Inside a shaker's front housing, a control board slopes at 40°, rising toward the rear, but the housing's bosses are upright. Small brackets join the two at six places; 12,000 are needed a year.
- Board: 1.6 mm thick, with 3.2 mm holes. The bracket lies on its upper face and is reached by a screwdriver from behind the board.
- Bosses: 5.8 mm across, with level ends and 2.4 mm pilot holes, open from below.
- Measured from the centre of the board's hole, on the upper face, the boss's end is 9.3 mm further back and 5.1 mm higher at three places. At the other three it is 10.3 mm further forward and 2.4 mm lower.
- The board's edge lies 4 mm beyond the rear holes and 6 mm beyond the front ones.
- Pressing a key puts up to 4 N square to the board, at worst all on one bracket.

Two flat ends with a 40° bend between them turn a sloping screw seat into a level one. The two sets of offsets differ only because the bracket is turned over: at the rear the board touches one face of the sheet, at the front the other. So one shape serves all six places.

It is 1.52 mm galvanised sheet, 8 mm wide. At 12,000 a year a small die that pierces and blanks in one stroke pays; the bend follows.

The bend starts 5 mm from the board's hole. At the rear the sheet dips there, and it has to be past the board's edge at 4 mm. The hole on the board's side is 2.4 mm, so that a 2.9 mm screw forms its thread in the steel. The other is 3.2 mm and lets the screw pass into the boss.

With 4 N on one lug, the section through the larger hole sees 4 x 9.4 / (4.8 x 1.52² / 6) = 20 MPa, which is low for mild steel.

The part in CadQuery (millimetres):

```python
"""Board lug. The origin is the hole for the board's screw.

It is drawn with the sloping board laid level, as at the rear places, where z = 0 rests on the board's upper face. At the front places it is turned over.
"""

import math

import cadquery as cq

SLOPE = 40
PILOT_D = 2.4
LUG_W, LUG_LEG, LUG_EAR, LUG_BEND_R, LUG_HOLE = 8, 5, 4.5, 1.5, 3.2  # bent lugs hold the sloping board to upright bosses; leg and ear run from the bend to their holes
SHEET_T = 1.52
LUG_BENT = cq.Location((0, LUG_LEG, -LUG_BEND_R), (-SLOPE, 0, 0)) * cq.Location((0, LUG_EAR, LUG_BEND_R))  # from the hole in a lug's leg to the hole in its ear

result = (
    cq.Workplane("XZ", origin=(0, LUG_LEG, 0))
    .rect(LUG_W, SHEET_T, centered=(True, False))
    .revolve(SLOPE, (0, -LUG_BEND_R, 0), (-1, -LUG_BEND_R, 0))
)
for face, to_bend, hole in ((cq.Plane.XY(), LUG_LEG, PILOT_D), (cq.Plane(LUG_BENT), -LUG_EAR, LUG_HOLE)):
    plate = (
        cq.Workplane(face)
        .moveTo(-LUG_W / 2, to_bend)
        .lineTo(-LUG_W / 2, 0)
        .threePointArc((0, math.copysign(LUG_W / 2, -to_bend)), (LUG_W / 2, 0))
        .lineTo(LUG_W / 2, to_bend)
        .close()
        .moveTo(0, 0)
        .circle(hole / 2)
        .extrude(SHEET_T)
    )
    result = result.union(plate)
```
